A stiff tube is needed to join a thin bellows to an end fitting in an ultra-high-vacuum connector, two per unit and 2,000 a year. Taking its plain end as datum, that end seats against a square shoulder of 17 mm bore in an 18 mm H8 socket, which covers 4.2 mm of length at one end of the unit and 1.7 mm at the other. The bellows' folds begin 19.7 mm from the datum; its neck, 19.7 mm inside, reaches back 0.8 mm from there, then turns inward at 45° round a 0.4 mm inside radius for another 0.4 mm. A loose ring of 18.2 mm bore must slide along the tube but never pass the bellows' end. The clear bore is at least 13 mm, the bellows pulls with up to 55 N, the end fold must be open to the pump, and the unit is baked at 400 °C.

Two diameters decide the shape: 18 mm at the socket and 19.7 mm at the neck. I turn the piece from 304L tube, with a 17.98 mm body that has at least 0.02 mm play in its socket. A 0.15 mm chamfer clears the socket's corner.

A 45° flare leads up to a straight 19.7 mm rim. The 0.4 mm radius behind the rim matches the neck's turn, so the thin wall lies on solid metal where it is welded and hooks over the rim against the 55 N pull. The same flare stops the loose ring. A 1 mm blend at its foot avoids a sharp corner, and a 0.2 mm nose radius leads the neck on.

The bore is 16 mm, which leaves a wall of 0.99 mm. Inside the flare it opens at 45° to 18.5 mm, so the end fold is not shut off behind a narrow slot.

The part in OpenSCAD (millimetres):

```openscad
// Cuff. Plain end on z = 0; the flare ends in a straight rim that carries the bellows' neck.

$fn = 180;

LENGTH = 76;  // face to face
SEAT_D = 18;  // counterbore for the cuff
SEAT_DEPTH = 3.3;
PLY = 0.15;
PITCH = 2;
CRESTS = 14;
FOLDS = CRESTS + 1;  // half a fold more at each end rises to the neck
BELLOWS_L = FOLDS * PITCH;  // between the cuffs
NECK_D = 20;
NECK_L = 0.8;  // straight: it centres the bellows on the cuff's rim
CUFF_D = SEAT_D - 0.02;  // least play in its seat
CUFF_BORE = 16;
CUFF_L = (LENGTH - BELLOWS_L) / 2 - SEAT_DEPTH;
CUFF_CHAMFER = 0.15;  // clears the seat's corner
FLARE_ANGLE = 45;  // the flare is turned instead of formed on thin tube
FLARE_BLEND = 1;
RIM_D = NECK_D - 2 * PLY;
RIM_R = 0.4;  // the neck is rolled over it
NOSE_R = 0.2;  // leads the neck on
MOUTH_D = 18.5;  // inside the flare; it leaves the end fold open to the pump
MOUTH_L = (MOUTH_D - CUFF_BORE) / 2 / tan(FLARE_ANGLE);
RIM_Z = CUFF_L - NECK_L - RIM_R * tan(FLARE_ANGLE / 2);
FLARE_Z = RIM_Z - (RIM_D - CUFF_D) / 2 / tan(FLARE_ANGLE);

bore = CUFF_BORE / 2;
tube = CUFF_D / 2;
rim = RIM_D / 2;

// points on an arc about c, from angle a to angle b
function arc(c, r, a, b, steps = 12) =
    [for (i = [0:steps]) let (t = a + (b - a) * i / steps) c + r * [cos(t), sin(t)]];

module section() {
    polygon(concat(
        [[bore, 0], [tube - CUFF_CHAMFER, 0], [tube, CUFF_CHAMFER]],
        arc([tube + FLARE_BLEND, FLARE_Z - FLARE_BLEND * tan(FLARE_ANGLE / 2)],
            FLARE_BLEND, 180, 180 - FLARE_ANGLE),
        arc([rim - RIM_R, RIM_Z + RIM_R * tan(FLARE_ANGLE / 2)], RIM_R, -FLARE_ANGLE, 0),
        arc([rim - NOSE_R, CUFF_L - NOSE_R], NOSE_R, 0, 90),
        [[MOUTH_D / 2, CUFF_L], [bore, CUFF_L - MOUTH_L]]
    ));
}

module cuff() {
    rotate_extrude() section();
}

cuff();
```
